We need a removable pin for the hinge of a tank door. It passes through two fixed lugs and the tube that turns between them.

Datum is the middle of the hinge. The lugs' outer faces lie 58.2 mm to each side, and all bores are 16 mm. The tube is 100 mm long with 0.5 mm of end play, which must survive assembly. A bought M12 x 1.75 domed cap nut goes on each end, 18 mm across flats, with thread at least 14.4 mm deep; fitters tighten it to 20 N m with thread locker.

The door puts about 310 N across each end of the tube. It is swung by hand, in a wet room with daily washing. 2,000 a year.

The risk here is the nuts, not the door. At 20 N m each pulls about 20 / (0.2 x 0.012) = 8.3 kN, which would draw the lugs in and jam the tube. So each nut tightens against a shoulder on the pin. The shoulders are 117.5 mm apart, about 1.1 mm more than the lugs, and the pin stays free to turn.

The body is 15.88 mm (5/8 in) bright 304 bar, used at stock size, with 0.12 mm of play in the bores. Only the ends are turned.

Each M12 end is 13.9 mm long, which leaves at least 0.5 mm under the dome, so the nut reaches the shoulder first. A relief 9.4 mm in diameter and 4.3 mm wide keeps the nut off the thread's run-out. Its 69 mm² sees about 120 MPa.

The model, in OpenSCAD:

```openscad
// Hinge pin.

$fn = 96;

// 5/8 in bar, between shoulders that stand just proud of the lugs, so that the nuts never draw these in
PIN_D = 15.88;
PIN_L = 117.5;
PIN_CHAMFER = 0.3;
END_D = 12;
END_L = 13.9;
END_CHAMFER = 1.2;
// DIN 76-B
RELIEF_D = 9.4;
RELIEF_W = 4.3;

eps = 0.01;

module threaded_end() {
    translate([0, 0, RELIEF_W])
        hull() {
            cylinder(d = END_D, h = END_L - RELIEF_W - END_CHAMFER);
            cylinder(d = END_D - 2 * END_CHAMFER, h = END_L - RELIEF_W);
        }
    translate([0, 0, -eps])
        cylinder(d = RELIEF_D, h = RELIEF_W + 2 * eps);
}

module end() {
    translate([0, 0, PIN_L / 2])
        threaded_end();
}

union() {
    hull() {
        cylinder(d = PIN_D, h = PIN_L - 2 * PIN_CHAMFER, center = true);
        cylinder(d = PIN_D - 2 * PIN_CHAMFER, h = PIN_L, center = true);
    }
    end();
    rotate([180, 0, 0])
        end();
}
```
